This cover closes the rear of a servo motor over its encoder and carries the encoder's connector. z is along the axis from the motor's front flange, negative to the rear.

It seals on a flat gasket at z = -184.8. The housing there is a cross, 90 overall with arms 54 wide, filled out to an 88 circle between them, with a pad on the connector side 39 wide and 64 from the axis. It has four M3 threads on a 97 circle at 45°, each in an ear 9 wide that is rounded about the thread. Inside, a 69 mm board and its wiring reach z = -213. The connector's gasket lies on a flat 65 from the axis, centred at z = -203. Its flange is 38 square with M3 holes 29.4 apart each way, its barrel is 28.5, and its solder cups reach in to 54.8 from the axis.

It must be watertight to IP67, shed some of the motor's heat, and survive a knock from a spanner. 2,000 a year. Behind it there's free space to z = -240.

Thin walls, fins and a side box in one watertight piece point to die casting, in A380. Everything draws along the axis with about 1° of draft, and only the gasket's face and the connector's flat are milled afterwards, along with the holes.

The round part is 80 outside with a 3 mm wall, and its inside ends at -215, 2 mm behind the wiring. The flange follows the housing's outline and is about 6 thick under the M3 heads.

The box carries the connector, with a 29 bore for its barrel. Its four threads are the risk for IP67: drilled through, each would be a leak. So the room narrows to 24 just behind the face. This leaves ribs 11 mm deep there, and threads of 7 mm end blind in them.

Five ribs run over the top, the end and the underside, and short radial fins stand round the rest. They add cooling surface, and they take a knock before the wall does. The cover ends at -223.

The model, in build123d:

```python
"""Encoder cover."""

import functools
import math
from build123d import *

DRAFT = 1  # die castings, degrees; their fillets of R0.5 to R1 are left out
SKIN = 0.5  # machining stock on die castings
CLEAR = {3: 3.4, 4: 4.5, 5: 5.5, 6: 6.6, 8: 9}  # ISO 273
PITCH = {3: 0.5, 4: 0.7, 5: 0.8, 6: 1, 8: 1.25, 10: 1.5}
GASKET_GAP = 0.8
HOUSING_REAR = -184
PAD_W = 39
COVER_FACE = HOUSING_REAR - GASKET_GAP
COVER_FLANGE_Z, COVER_END_Z, COVER_FIN_Z = -191, -218, -222
COVER_SQUARE, COVER_FLAT, COVER_D, COVER_WALL = 90, 54, 80, 3
COVER_FIN_D, COVER_FIN_T, COVER_RIB_PITCH, COVER_RIBS, COVER_RIB_H = 89, 2.4, 8.5, 5, 45
COVER_FIN_ANGLES = (*range(-54, 55, 9), 124, 133, 142, 218, 227, 236)
COVER_PCD, COVER_SCREW, EAR_D = 97, 3, 9
BOX_X, BOX_END_Z, BOX_ROOM_X, BOX_ROOM_W = 65, -223, 60, 34
BOX_RIB_X, BOX_RIB_GAP = 54, 24  # ribs behind the receptacle's screws keep their holes blind
WALL_DEPTH = 7
SIGNAL = dict(flange=38, holes=29.4, shell=31.8, high=22.5, barrel=28.5, pin=1.6, rings=[(11, 9.5), (6, 4.5)])
SIGNAL_Z = -203
SIGNAL_BORE = 29
BELOW = (Align.CENTER, Align.CENTER, Align.MAX)


def polar(radius, angle):
    return radius * math.cos(math.radians(angle)), radius * math.sin(math.radians(angle))


def pattern(diameter, count, start=0):
    return [polar(diameter / 2, start + 360 * k / count) for k in range(count)]


def corners(across, up):
    return [(i * across / 2, j * up / 2) for i, j in ((1, 1), (-1, 1), (-1, -1), (1, -1))]


COVER_HOLES = pattern(COVER_PCD, 4, 45)


def chamfered(outline):
    """A turned outline with its chamfers worked in."""
    points = []
    for k, (d, z, *size) in enumerate(outline):
        if not size:
            points.append((d, z))
            continue
        for other in (outline[k - 1], outline[(k + 1) % len(outline)]):
            share = size[0] / math.hypot((other[0] - d) / 2, other[1] - z)
            points.append((d + (other[0] - d) * share, z + (other[1] - z) * share))
    return points


def half_section(outline):
    with BuildSketch(Plane.XZ) as section:
        with BuildLine():
            Polyline(*[(d / 2, z) for d, z in chamfered(outline)], close=True)
        make_face()
    return section.sketch


def drill_depth(screw, depth):
    return depth + 3 * PITCH[screw]


def tapped_hole(screw, depth):
    """A blind metric thread over its tap drill, from z = 0 downward."""
    core, deep = screw - PITCH[screw], drill_depth(screw, depth)
    with BuildPart() as hole:
        revolve(half_section([(0, 0), (screw, 0), (screw, -depth), (core, -depth), (core, -deep), (0, -deep - 0.18 * core)]), Axis.Z)
    return hole.part


def facing(z, points, way=1):
    """Places on the face at z, which looks toward way along the axis."""
    return [Pos(x, y, z) * Rot(0 if way > 0 else 180, 0, 0) for x, y in points]


def side(x, z):
    """A plane on the connector side: its x runs along the main axis, its z points outward."""
    return Plane(origin=(-x, 0, z), x_dir=(0, 0, 1), z_dir=(-1, 0, 0))


def on_side(x, z, points):
    return [side(x, z).location * Pos(*p) for p in points]


def cover_outline(z, box_x):
    """The joint face between brake housing and encoder cover."""
    with BuildSketch(Plane.XY.offset(z)) as outline:
        Rectangle(COVER_SQUARE, COVER_FLAT)
        Rectangle(COVER_FLAT, COVER_SQUARE)
        Circle(COVER_SQUARE / 2 - 1)
        with PolarLocations((COVER_PCD - EAR_D) / 2, 4, 45):
            SlotCenterToCenter(EAR_D, EAR_D)
        Rectangle(box_x, PAD_W, align=(Align.MAX, Align.CENTER))
    return outline.sketch


@functools.cache
def encoder_cover_casting():
    face, flange = COVER_FACE + SKIN, Plane.XY.offset(COVER_FLANGE_Z)
    with BuildPart() as casting:
        extrude(cover_outline(face, BOX_X - 1), COVER_FLANGE_Z - face, taper=DRAFT)
        with BuildSketch(flange):
            Circle(COVER_D / 2)
        extrude(amount=COVER_END_Z - COVER_FLANGE_Z, taper=DRAFT)
        with BuildSketch(Plane.XY.offset(face)):
            with Locations((-BOX_X - 2 * SKIN, 0)):
                Rectangle(BOX_X - COVER_D / 2 + 11, PAD_W + 0.6, align=(Align.MIN, Align.CENTER))
        extrude(amount=BOX_END_Z - face, taper=0.7 * DRAFT)
        with BuildSketch(flange):  # five ribs over the top, the end and the underside
            with GridLocations(COVER_RIB_PITCH, 0, COVER_RIBS, 1):
                Rectangle(COVER_FIN_T, 2 * COVER_RIB_H - 0.4)
        extrude(amount=COVER_FIN_Z - COVER_FLANGE_Z, taper=0.75 * DRAFT)
        with BuildSketch(Plane.XY.offset(face)):  # radial fins between them
            for angle in COVER_FIN_ANGLES:
                with Locations(polar((COVER_FIN_D + COVER_D) / 4 - 1, angle)):
                    Rectangle((COVER_FIN_D - COVER_D) / 2 + 2, COVER_FIN_T, rotation=angle)
        extrude(amount=COVER_END_Z - 1 - face, taper=0.75 * DRAFT)
        with BuildSketch(Plane.XY.offset(face)):
            Circle(COVER_D / 2 - COVER_WALL)
        extrude(amount=COVER_END_Z + COVER_WALL - face, taper=1.5 * DRAFT, mode=Mode.SUBTRACT)
        with BuildSketch(Plane.XY.offset(face)):
            for x, width in ((BOX_RIB_X, BOX_ROOM_W), (BOX_ROOM_X, BOX_RIB_GAP)):
                with Locations((-x, 0)):
                    Rectangle(x - COVER_D / 2 + 8, width, align=(Align.MIN, Align.CENTER))
        extrude(amount=BOX_END_Z + COVER_WALL - face, taper=0.8 * DRAFT, mode=Mode.SUBTRACT)
    return casting.part


SIGNAL_HOLES = corners(SIGNAL["holes"], SIGNAL["holes"])

with BuildPart() as cover:
    add(encoder_cover_casting())
    split(bisect_by=Plane.XY.offset(COVER_FACE), keep=Keep.BOTTOM)
    split(bisect_by=side(BOX_X, 0), keep=Keep.BOTTOM)
    with Locations(*facing(COVER_FACE, COVER_HOLES)):
        Hole(CLEAR[COVER_SCREW] / 2)
    with Locations(side(BOX_X, SIGNAL_Z)):
        Cylinder(SIGNAL_BORE / 2, WALL_DEPTH, align=BELOW, mode=Mode.SUBTRACT)
    with Locations(*on_side(BOX_X, SIGNAL_Z, SIGNAL_HOLES)):
        add(tapped_hole(3, WALL_DEPTH), mode=Mode.SUBTRACT)

result = cover.part
```
